A boring machine's carriage slides on two parallel rods; this is the rod. We need 600 a year.

Measure from the inner face of the bed's front plate, rearward. The front plate is 15.88 thick with a 28 mm bore, closed from outside by a casting bolted on later. The rear plate's inner face is at 618; it is 15.88 thick with a 20 mm bore. The bed is welded, so allow for its length. A locking collar, bore 28, sits at 602 to 618. The rod can only go in from the front, through carriage and collar.

Two bronze bushes of 28.05 bore run on it, over a 76 mm stroke. Worst load: 420 N down at 416 and 220 N up at 186. At rest each bush carries 100 N. Rubber bellows end on the rod in lips 4 thick with a 25 mm bore, at 0 to 4 and 598 to 602. Wood dust is everywhere.

Stiffness and wear matter more than strength. The worst load gives 44 N·m at the rear bush, only 20 MPa in a 27.95 mm rod. At rest the rod sags 0.13 mm; at 20 mm diameter it would sag 0.5 mm.

C45 bar is turned, induction hardened between the bellows' grooves, ground between centres and hard chromed against dusty bushes. The grooves and ends stay soft.

The rod keeps 27.95 mm from the front end to 614, so that it passes the front bore, bushes and collar. The bushes keep 0.10 mm of play. A 19.95 mm spigot enters the rear plate. Its shoulder stops 1 mm short of that plate, which leaves room for the welded bed's error; the collar then takes up the end play.

Two grooves, 26 mm in diameter and 5 mm wide, hold the bellows' lips, which grip with 1 mm of stretch.

The shoulder at 617 leads as the rod goes in. A square edge there would overlap the 25 mm lips by 1.5 mm all round, so it would catch and could cut them. The shoulder therefore has a lead-in that tapers from 27.95 mm at 614 to 24 mm at 617, with its edges rounded to 0.3 mm. It enters a centred lip with 0.5 mm to spare all round, and leaves the collar 11.5 mm of full diameter to lock on. A loose lip hangs 2.5 mm low on the spigot, so the fitter must hold it central until the taper has entered.

The front lip also drops into the rear groove as that passes through it, and a square edge at 597.5 would catch it too. That edge is rounded to 0.3 mm, and the fitter must lift the lip over it by hand.

The model, in OpenSCAD:

```openscad
// Guide rod.

$fn = 96;

PLAY = 0.05;
CHAMFER = 1;
BED_L = 618;
END_T = 15.88;
ROD_END_D = 20;
ROD_CENTRE_D = 6;
ROD_D = 28;
ROD_SHOULDER = BED_L - 1;
LEAD_IN_D = 24;  // enters the bellows' lips, 25 in bore
LEAD_IN_L = 3;
EDGE_R = 0.3;
COLLAR_L = 16;
LIP_GROOVE_D = ROD_D - 2;
LIP_GROOVE_W = 5;
LIP_T = 4;
LIP_GROOVE_X = [for (x = [LIP_T / 2, BED_L - COLLAR_L - LIP_T / 2]) x - LIP_GROOVE_W / 2];

eps = 0.01;

// A 60 degree centre hole that opens at z = 0 and narrows upwards.
module cone(d) {
    length = d / 2 / tan(30);
    translate([0, 0, -eps])
        cylinder(h = length + eps, r1 = d / 2 + eps * tan(30), r2 = 0);
}

// The corner b between a and c, rounded to EDGE_R.
function rounded(a, b, c) =
    let (
        u = (a - b) / norm(a - b),
        v = (c - b) / norm(c - b),
        half = acos(u * v) / 2,
        centre = b + (u + v) / norm(u + v) * EDGE_R / sin(half)
    )
    [for (k = [0:6])
        let (way = (u * (6 - k) + v * k) / 6 * EDGE_R / tan(half) + b - centre)
        centre + way / norm(way) * EDGE_R];

// Two diameters along z, with both ends chamfered and a lead-in at the shoulder.
module shaft(start, d0, shoulder, d1, end, bevel) {
    r0 = d0 / 2;
    r1 = d1 / 2;
    taper = [r0, shoulder - LEAD_IN_L];
    nose = [LEAD_IN_D / 2, shoulder];
    rotate_extrude()
        polygon([
            [0, start],
            [r0 - bevel, start],
            [r0, start + bevel],
            each rounded([r0, start + bevel], taper, nose),
            each rounded(taper, nose, [r1, shoulder]),
            [r1, shoulder],
            [r1, end - bevel],
            [r1 - bevel, end],
            [0, end]
        ]);
}

module groove(d, start, width) {
    rotate_extrude()
        translate([d / 2, start])
            square([d / 2, width]);
}

// Rounds the edge where the diameter d ends at a groove's front wall.
module round_edge(d, z) {
    edge = [d / 2 + eps, z + eps];
    rotate_extrude()
        polygon(concat([edge], rounded(edge - [1, 0], edge, edge - [0, 1])));
}

difference() {
    shaft(-END_T, ROD_D - PLAY, ROD_SHOULDER, ROD_END_D - PLAY, BED_L + END_T, CHAMFER);
    for (z = LIP_GROOVE_X)
        groove(LIP_GROOVE_D, z, LIP_GROOVE_W);
    round_edge(ROD_D - PLAY, LIP_GROOVE_X[1]);  // the front lip is lifted over this edge
    translate([0, 0, -END_T])
        cone(ROD_CENTRE_D);
    translate([0, 0, BED_L + END_T])
        mirror([0, 0, 1])
            cone(ROD_CENTRE_D);
}
```
